A thermoelectric cooler sits in a box on the back of a cabinet. This part divides the box into a cold front and a warm rear, and carries the cooler. Datum: the middle of the box.

1. The box's hood has side walls 330 mm apart inside; the top and bottom plates belong to the chassis that the hood slides over, and are 421 mm apart.
2. M4 screws come through both side walls, 170 mm above and below the middle and 12 mm behind the partition's front face. Nobody can reach behind them.
3. The cooler weighs 5.5 kg. Its mounting plate, 170 × 320 mm, lies on the warm side, with M4 threads at ±76 across and ±100 up.
4. Its cold half passes through to the front. That is 120 mm wide and reaches from 115 above the middle to 143 below.
5. Condensation is possible.
6. 20 a year.

I fold this from 1.5 mm 5052, which resists condensate without a coat. The sheet is 329 mm wide and 420 high, so it slides in with 0.5 mm free on every side. At 330 mm it would have no play between the hood's walls, and would bind if it were folded at all too wide. With ±0.5 mm on both widths, the widest partition still enters the narrowest hood, at 329.5 mm each. The screws then draw the hood's thin walls onto the flanges.

Each side has a flange 20 mm deep, turned toward the warm side. The hood's screws need threads that stay in place where no spanner reaches. The flanges therefore have 5.4 mm holes for pressed-in M4 nuts, 12 mm behind the face. Four of them share 54 N of cooler weight.

The window is 126 × 264 mm, 3 mm larger than the cold half on every side, so the cooler goes in from behind in one move. Its mounting plate overlaps the window by at least 14 mm, which shuts the hole and stiffens the sheet round it. Four 4.5 mm holes take the screws into the cooler.

CAD program (build123d, mm):

```python
"""Cooler partition. x = 0 and z = 0 are the middle of the box; y = 0 is the partition's front face, and +y points to the warm side."""

from build123d import *

BACK = (0, 1, 0)
FORE = (0, -1, 0)
SIDES = (-1, 1)
CLEAR = {3: 3.4, 4: 4.5, 5: 5.5, 6: 6.6, 8: 9}
CLINCH_HOLE = 5.4
COOLER_W = 333
COOLER_H = 424
COOLER_T = 1.5
PARTITION_Y = 88
HOOD_SCREW_Z, HOOD_SCREW_Y = (-170, 170), (12, PARTITION_Y + 12)
PELTIER_SCREWS = [(a * 76, b * 100) for a in SIDES for b in SIDES]
PELTIER_SINK = (60, 115)
PELTIER_TRAY_Z = -133
HANGS = (Align.CENTER, Align.CENTER, Align.MAX)
CUT = Mode.SUBTRACT


def facing(points, way):
    return [Location(Plane(Vector(p), z_dir=way)) for p in points]


def on_y(points, y):
    return [(x, y, z) for x, z in points]


def box(x0, x1, y0, y1, z0, z1, r=0, along="z", mode=Mode.ADD):
    """A block between those faces; r rounds its four edges that run along that axis."""
    x, y, z = sorted((x0, x1)), sorted((y0, y1)), sorted((z0, z1))
    plane, u, v, w = {"z": (Plane.XY, x, y, z), "x": (Plane.YZ, y, z, x), "y": (Plane.ZX, z, x, y)}[along]
    with BuildSketch(plane.offset(w[0])) as outline:
        with Locations((sum(u) / 2, sum(v) / 2)):
            RectangleRounded(u[1] - u[0], v[1] - v[0], r) if r else Rectangle(u[1] - u[0], v[1] - v[0])
    extrude(outline.sketch, amount=w[1] - w[0], dir=plane.z_dir, mode=mode)


def drill(points, way, d, depth, lead_in=0):
    """Holes into the face that looks along way."""
    with Locations(*facing(points, way)):
        Cylinder(d / 2, depth, align=HANGS, mode=CUT)
        if lead_in:
            Cone(d / 2, d / 2 + lead_in, lead_in, align=HANGS, mode=CUT)


def fold(start, end, inward, rise, height, t, ears=0, top_r=0):
    """A flange with its bend, of inner radius t. start to end is the outside corner line; the sheet lies inward of it and stops 2 t short."""
    start, end = Vector(start), Vector(end)
    run, length = (end - start).normalized(), (end - start).length
    with BuildSketch(Plane(start, x_dir=inward, z_dir=Vector(inward).cross(Vector(rise)))) as bend:
        with Locations((2 * t, 2 * t)):
            Circle(2 * t)
            Circle(t, mode=CUT)
        Rectangle(2 * t, 2 * t, align=(Align.MIN, Align.MIN), mode=Mode.INTERSECT)
    extrude(bend.sketch, amount=length, dir=run)
    face = Plane(start, x_dir=run, z_dir=run.cross(Vector(rise)))
    with BuildSketch(face) as leg:
        with Locations((-ears, 2 * t)):
            Rectangle(length + 2 * ears, height - 2 * t, align=(Align.MIN, Align.MIN))
        if top_r:
            fillet(leg.vertices().group_by(Axis.Y)[-1], top_r)
    extrude(leg.sketch, amount=t, dir=inward)


def cold_window(y0, y1):
    box(-PELTIER_SINK[0] - 3, PELTIER_SINK[0] + 3, y0, y1, PELTIER_TRAY_Z - 13, PELTIER_SINK[1] + 3, 3, "y", CUT)


t, x, z = COOLER_T, COOLER_W / 2 - COOLER_T - 0.5, COOLER_H / 2 - COOLER_T - 0.5  # 0.5 free on every side
with BuildPart() as partition:
    box(2 * t - x, x - 2 * t, 0, t, -z, z)
    for s in SIDES:
        fold((s * x, 0, -z), (s * x, 0, z), (-s, 0, 0), BACK, 20, t)
        drill([(s * x, HOOD_SCREW_Y[1] - PARTITION_Y, h) for h in HOOD_SCREW_Z], (s, 0, 0), CLINCH_HOLE, t)
    cold_window(0, t)
    drill(on_y(PELTIER_SCREWS, 0), FORE, CLEAR[4], t)

result = partition.part
```
